Chain or cord goes through this ring, from which a pocket compass hangs. It pivots in a brass post with two blind holes on one line, 2 mm in diameter. Measured from the post's centre line, the holes' floors are at 1.0 mm and their mouths at 3.2 mm. The post's flat head, 7 mm across, ends 3.2 mm beyond the line of the holes. A chain clip needs 10 mm of clear room between that head and the far side of the ring, and the box allows 25 mm beyond the holes. A steady pull of 30 N must not open it, yet it has to be fitted over the finished post. It must be non-magnetic. 20,000 are made each year.

The ring must be closed into the post's holes and then hold 30 N, so I bend it from hard-drawn phosphor bronze wire, 1.6 mm thick. Each end carries 15 N. With the load at the very tip of an end, the lever to the ring's side is 7.35 mm, so the bending stress is about 15 x 7.35 / 0.40 = 274 MPa. Soft brass would open at that.

It is 18.5 mm across outside. That leaves 12 mm between the post's head and the far side, and reaches 17 mm beyond the holes.

A plain circle would enter straight holes at an angle and bind. Bends of 3 mm radius therefore turn the two ends into line with each other, 2.2 mm apart. They sit about 2.1 mm deep, 0.1 mm short of the floors, with 0.4 mm of play on the diameter so that the ring swings.

CAD program (FreeCAD, mm):

```python
"""Ring. Its ends lie on the x axis, and it hangs toward -y."""

from math import cos, radians, sin
import FreeCAD as App
import Part
from FreeCAD import Vector

RING_D, RING_WIRE = 18.5, 1.6
RING_GAP, RING_BEND_R, RING_BEND = 2.2, 3, 30  # its ends turn straight into the post's holes, as on a watch's bow
RING_R = (RING_D - RING_WIRE) / 2
RING_LEG = (RING_R - RING_BEND_R) * sin(radians(RING_BEND)) - RING_GAP / 2
RING_BOTTOM = -(RING_R + RING_BEND_R + (RING_R - RING_BEND_R) * cos(radians(RING_BEND)))

start = Vector(RING_GAP / 2, 0, 0)
leg_end = Vector(RING_GAP / 2 + RING_LEG, 0, 0)
bend_mid = leg_end + Vector(
    RING_BEND_R * sin(radians(RING_BEND / 2)),
    -RING_BEND_R * (1 - cos(radians(RING_BEND / 2))),
    0,
)
bend_end = Vector(RING_R * sin(radians(RING_BEND)), -RING_BEND_R * (1 - cos(radians(RING_BEND))), 0)
side = Vector(RING_R, RING_BOTTOM + RING_R, 0)
bottom = Vector(0, RING_BOTTOM, 0)

path = Part.Wire([
    Part.LineSegment(start, leg_end).toShape(),
    Part.Arc(leg_end, bend_mid, bend_end).toShape(),
    Part.Arc(bend_end, side, bottom).toShape(),
])

profile = Part.Wire(Part.Circle(start, Vector(1, 0, 0), RING_WIRE / 2).toShape())
half = path.makePipeShell([profile], True, False)
result = half.fuse(half.mirror(Vector(0, 0, 0), Vector(1, 0, 0)))
Part.show(result)
```
